Where a robot's harness enters a joint, it has to lie along the joint's motor and turn with it. Design one carrier that suits both the shoulder and the elbow motor. Measure from the motor's mounting face. The shoulder motor is 80 mm square up to 128 mm, then 64 mm round up to 150 mm; it turns inside a 120 mm bore. The elbow motor is 60 mm square up to 125 mm, then 50 mm round up to 147 mm, inside a 96 mm bore. Both mounting plates have two M3 threads, 19 mm apart, 7 mm above the motor's flat side. Up to 14 lines of 3 to 5.5 mm lie in two rows, about 36 mm wide. They must be tied down near the free end, where a loose loop tugs at them. 800 a year.

Laser-cut galvanised sheet, 1.5 mm thick, makes a light channel without tooling. A foot bent up at one end takes the two M3 screws, and the channel runs 140 mm along the motor, 0.5 mm above its flat.

The elbow's bore limits the section. With 36 mm inside width and walls 9 mm high, the outer corners lie at √(39.5² + 19.5²) = 44 mm from the axis, inside a bore of 48 mm radius. The walls stand 7.5 mm above the floor, enough to hold the lower row.

A tie can't pass through the 0.5 mm gap over the square part of the motor. The walls therefore stop at 116 mm, and a bare tongue 28 mm wide carries on over the narrower round part, where ties fit underneath. A 36 mm bar across the end keeps them from slipping off.

CAD program (CadQuery, mm):

```python
"""Cable guide."""

import cadquery as cq

CLEARANCE = {3: 3.4, 4: 4.5, 5: 5.5, 6: 6.6, 8: 9, 12: 13.5}

SADDLE_T = 1.5
GUIDE_L = 140
GUIDE_W = 36
GUIDE_H = 9
GUIDE_WALLS, GUIDE_TONGUE, GUIDE_FOOT, GUIDE_END = (14, 116), 28, 10.5, 3  # the walls' ends; width of tongue and foot; the foot's height; the bar that keeps the ties on
GUIDE_BOLTS = [(9.5, 6.5), (-9.5, 6.5)]


def guide_web(start):
    """The floor of the cable guide, from so far off its foot to the bar at its end."""
    tongue = (
        cq.Workplane("XY", origin=(0, -GUIDE_L + 1, 0))
        .box(GUIDE_TONGUE, GUIDE_L - 1 - start, SADDLE_T, centered=(True, False, False))
    )
    bar = (
        cq.Workplane("XY", origin=(0, -GUIDE_L, 0))
        .box(GUIDE_W, GUIDE_END, SADDLE_T, centered=(True, False, False))
        .edges("|Z")
        .fillet(1)
    )
    return tongue.union(bar)


t, inside = SADDLE_T, GUIDE_W / 2

walls = (
    cq.Workplane("XZ", origin=(0, -GUIDE_WALLS[0], 0))
    .moveTo(inside + t, GUIDE_H)
    .lineTo(inside + t, 2 * t)
    .tangentArcPoint((inside - t, 0), relative=False)
    .lineTo(t - inside, 0)
    .tangentArcPoint((-inside - t, 2 * t), relative=False)
    .lineTo(-inside - t, GUIDE_H)
    .lineTo(-inside, GUIDE_H)
    .lineTo(-inside, 2 * t)
    .tangentArcPoint((t - inside, t), relative=False)
    .lineTo(inside - t, t)
    .tangentArcPoint((inside, 2 * t), relative=False)
    .lineTo(inside, GUIDE_H)
    .close()
    .extrude(GUIDE_WALLS[1] - GUIDE_WALLS[0])
)

foot = (
    cq.Workplane("YZ")
    .moveTo(-4 * t, 0)
    .lineTo(-2 * t, 0)
    .tangentArcPoint((0, 2 * t), relative=False)
    .lineTo(0, GUIDE_FOOT)
    .lineTo(-t, GUIDE_FOOT)
    .lineTo(-t, 2 * t)
    .tangentArcPoint((-2 * t, t), relative=False)
    .lineTo(-4 * t, t)
    .close()
    .extrude(GUIDE_TONGUE / 2, both=True)
)

holes = cq.Workplane("XZ").pushPoints(GUIDE_BOLTS).circle(CLEARANCE[3] / 2).extrude(2 * t)

guide = guide_web(2 * t).union(walls).union(foot).cut(holes)

result = guide
```
